- Covers the right flank of an indoor cleaning robot. It sees splashes and knocks. 1,000 a year.
- Datum: x to the right of the centre plane, y rearward, z above the floor, in mm.
- Neighbours' edges in side view (y, z): (-135, 172), (157, 188), (251, 795), (200, 795), (200, 810), (12, 730), (-61, 212), (-135, 212). Corners two, six and seven have radii of 40, 75 and 50. Leave a 1 mm seam.
- Outer face flush with theirs: at y 200, x is 305, 294, 279 and 262 at z 200, 400, 600 and 800. It curves inward toward the front.
- Ball studs with M5 threads seat at (x, y, z) (274, 40, 451), (274, 150, 451) and (240, 192, 741). Each takes 50 N to pull off.
- Steel tabs with M5 screws seat at (283, 110, 196) and (259, 190, 500).
- A bonded trim strip, 22 wide and 2.5 thick, follows the front edge above z 530 and the top edge. It stands 1.4 proud.

The panel is a curved skin with five screw seats at set depths. A thermoformed sheet would give the skin, but every seat would have to be glued on. I mould it in ABS, where the seats come with the wall.

The wall is 4 mm. Each seat is an 11 mm boss that runs from its given x out to the wall, slightly drafted and cored for an M5 heat-set insert, because studs and tabs come off for service and a thread cut in ABS would wear.

The trim strip lies in a recess 1.2 mm deep, which leaves 2.8 mm of wall. That recess also solves the gate: the sprue enters there, is drilled out to a 6 mm hole, and the strip hides it. The visible face keeps no gate mark.

The model, in CadQuery:

```python
"""Side panel right. Here x points to the robot's left, so the panel lies at negative x: the brief's x with a minus sign."""

import cadquery as cq
from math import cos, hypot, radians, sin, tan

LEFT = (1, 0, 0)
UP = (0, 0, 1)
FAR = 500
INSERT_D, INSERT_L, BOSS_D = 6, 8, 11
STUD_COLLAR = 2
STUD_LIP = 2
STUD_GAP = STUD_COLLAR + STUD_LIP
WALL = 4
SEAM = 1  # gap between two covers
DRAFT = 1
WIDEST_Y = 200
NOSE_PLAN = [(0.25, 0.997), (0.48, 0.976), (0.66, 0.931), (0.8, 0.858), (0.9, 0.755), (0.96, 0.61), (0.984, 0.42), (0.993, 0.21), (1, 0)]
TAIL_PLAN = [(0.3, 0.985), (0.56, 0.925), (0.77, 0.79), (0.92, 0.52), (1, 0)]
BODY = ((0, 308, -328, 322), (200, 305, -314, 328), (400, 294, -301, 331), (600, 279, -287, 333), (800, 262, -271, 334), (1000, 242, -251, 334))
SLOT_Z = 172
SHELL_Z = 212
HOOD_Z = 795
BAND_END_Y = -136
COVER_START_Y = BAND_END_Y + SEAM
SHELL_TOP = [(-FAR, 845), (-232, 845, 250), (88, 915)]
SHELL_REAR = [(WIDEST_Y - SEAM, 818), (WIDEST_Y - SEAM, 810), (12, 730, 75), (-61, SHELL_Z, 50)]
COVER_EDGE = [(COVER_START_Y, SLOT_Z), (157, 188, 40), (251, HOOD_Z)]
STRIP_WIDTH = 23
STRIP_Z = 535
STRIP_END_Y = 194
STRIP_SUNK = 1.2
STRIP_SPRUE = (0, 556)  # y, z of the gate under the strip
SPRUE_HOLE = 6
SHEET_T = 3
BASE_HALF = 280
BASE_SCREW_Z = 136
SHELF_Z = 430
SHELF_HALF = 270
FLANGE_HOLE = 21
SHELF_STUD_Y = (40, 150)
REAR_CARRIERS = ((430, 256), (720, 236))  # height, half width
PANEL_TAB_Y = 192
LOCK_TAB, LOCK_TAB_Y, LOCK_TAB_ANGLES = (60, 18), (110, 224), (90, 125)  # two tabs lock each side panel, with screws under the side cover: pitch, width


def polar(radius, angle):
    return radius * cos(radians(angle)), radius * sin(radians(angle))


def outline(points, grow=0):
    """A closed wire through corners (u, v) or (u, v, radius)."""
    area = sum(a[0] * b[1] - a[1] * b[0] for a, b in zip(points, points[1:] + points[:1]))
    corners = [cq.Vector(c[0], c[1], 0) for c in points][:: 1 if area > 0 else -1]
    face = cq.Face.makeFromWires(cq.Wire.makePolygon(corners, close=True))
    for u, v, radius in (c for c in points if len(c) == 3):
        corner = min(face.Vertices(), key=lambda vertex: hypot(vertex.X - u, vertex.Y - v))
        face = face.fillet2D(radius, [corner])
    wire = face.outerWire()
    return wire.offset2D(grow, "intersection")[0] if grow else wire


def across(points, x0=-FAR, x1=FAR, grow=0):
    """A side outline (y, z) drawn across the robot."""
    sketch = cq.Sketch().face(outline(points, grow))
    return cq.Workplane("YZ", origin=(x0, 0, 0)).placeSketch(sketch).extrude(x1 - x0)


def plan(z, half, nose, tail, inset=0):
    """The outline seen from above, set in by inset. Nose and tail lean in from the widest line, for draft."""
    edges, lean = [], tan(radians(DRAFT))
    typical = BODY[2]
    for fractions, end, way in ((NOSE_PLAN, nose, 1), (TAIL_PLAN, tail, -1)):
        row = [(-u, v) for u, v in reversed(fractions)] + [(0, 1)] + fractions
        steps = [hypot((b[0] - a[0]) * typical[1], (b[1] - a[1]) * (typical[2 if way > 0 else 3] - WIDEST_Y)) for a, b in zip(row, row[1:])]
        run = [sum(steps[:k]) for k in range(len(row))]
        ends = [cq.Vector(way * lean, -way, 0), cq.Vector(way * lean, way, 0)]
        points = [cq.Vector(way * u * half, WIDEST_Y + v * (end - WIDEST_Y), z) for u, v in row]
        curve = cq.Edge.makeSpline(points, tangents=ends, parameters=run, scale=False)
        inward = [cq.Vector(way, 0, 0), *(cq.Vector(UP).cross(curve.tangentAt(t, mode="parameter")) for t in run[1:-1]), cq.Vector(-way, 0, 0)]
        edges.append(cq.Edge.makeSpline([p + n * inset for p, n in zip(points, inward)], tangents=ends, parameters=run, scale=False))
    return cq.Wire.assembleEdges(edges)


def skin(inset=0):
    """The solid inside the outer form, or inside a surface that lies inset under it."""
    return cq.Solid.makeLoft([plan(*row, inset) for row in BODY])


def on_skin(surface, start):
    """The x where a line from inside, drawn to the left, meets that surface."""
    start = cq.Vector(start)
    line = cq.Edge.makeLine(start, start + cq.Vector(LEFT) * FAR)
    return max(vertex.X for vertex in line.intersect(surface).Vertices())


def insert_boss(at, length):
    """A drafted boss that starts at at, and its hole for an M5 heat-set insert, cored on toward the wall."""
    at, way = cq.Vector(at), cq.Vector(LEFT)
    taper = length * tan(radians(DRAFT))
    seat = at + way * INSERT_L
    boss = cq.Solid.makeCone(BOSS_D / 2, (BOSS_D + 1.5 * taper + 0.2) / 2, length + 2 * WALL, at, way)
    bore = [
        cq.Solid.makeCylinder(INSERT_D / 2, INSERT_L, at, way),
        cq.Solid.makeCone(5.4 / 2, (5.4 - taper) / 2, length - INSERT_L, seat, way),
    ]
    return boss, bore


def add_bosses(part, points, inset=WALL):
    """Adds insert bosses to the inside of the cover."""
    inside, limit = skin(inset), skin(inset - 1)
    for at in points:
        boss, bore = insert_boss(at, on_skin(inside, at) - at[0])
        part = part.union(cq.Workplane(obj=boss).intersect(cq.Workplane(obj=limit)))
        for tool in bore:
            part = part.cut(cq.Workplane(obj=tool))
    return part


def strip_zone(grow=0):
    """The trim strip follows the shell's rear edge."""
    shell = SHELL_TOP + SHELL_REAR + [(-FAR, SHELL_Z)]
    zone = across(shell, 0, grow=STRIP_WIDTH + grow).cut(across(shell, 0, grow=SEAM - 4 * grow))
    return zone.intersect(across([(-100, STRIP_Z - 40 - grow), (STRIP_END_Y + grow, STRIP_Z + 80 - grow), (STRIP_END_Y + grow, 815), (-100, 815)], 0))


SIDE_PANEL_STUDS = [(SHELF_HALF, y, SHELF_Z + FLANGE_HOLE) for y in SHELF_STUD_Y] + [(REAR_CARRIERS[1][1], PANEL_TAB_Y, REAR_CARRIERS[1][0] + FLANGE_HOLE)]
SIDE_PANEL_BOSSES = [(x + STUD_GAP, y, z) for x, y, z in SIDE_PANEL_STUDS]
LOCK_SCREWS = [(BASE_HALF, LOCK_TAB_Y[0], BASE_SCREW_Z), (REAR_CARRIERS[0][1], LOCK_TAB_Y[1], REAR_CARRIERS[0][0] + FLANGE_HOLE)]
LOCK_BOSSES = [(cq.Vector(at) + cq.Vector(SHEET_T, *polar(LOCK_TAB[0], angle))).toTuple() for at, angle in zip(LOCK_SCREWS, LOCK_TAB_ANGLES)]


def side_panel_moulding():
    edge = [*COVER_EDGE, (WIDEST_Y, HOOD_Z), (WIDEST_Y, SHELL_REAR[1][1]), *SHELL_REAR[2:], (COVER_START_Y, SHELL_Z)]
    part = (
        cq.Workplane(obj=skin())
        .intersect(across(edge, 0, grow=-SEAM))
        .cut(cq.Workplane(obj=skin(WALL)))
        .cut(strip_zone(0.2).cut(cq.Workplane(obj=skin(STRIP_SUNK))))
    )
    return add_bosses(part, SIDE_PANEL_BOSSES + LOCK_BOSSES)


def make_side_panel_left():
    """The moulding with the sprue hole that is drilled in it afterwards."""
    x = on_skin(skin(STRIP_SUNK), (0, *STRIP_SPRUE))
    hole = cq.Workplane("YZ", origin=(x, *STRIP_SPRUE)).circle(SPRUE_HOLE / 2).extrude(10, both=True)
    return side_panel_moulding().cut(hole)


result = make_side_panel_left().mirror("YZ")
```
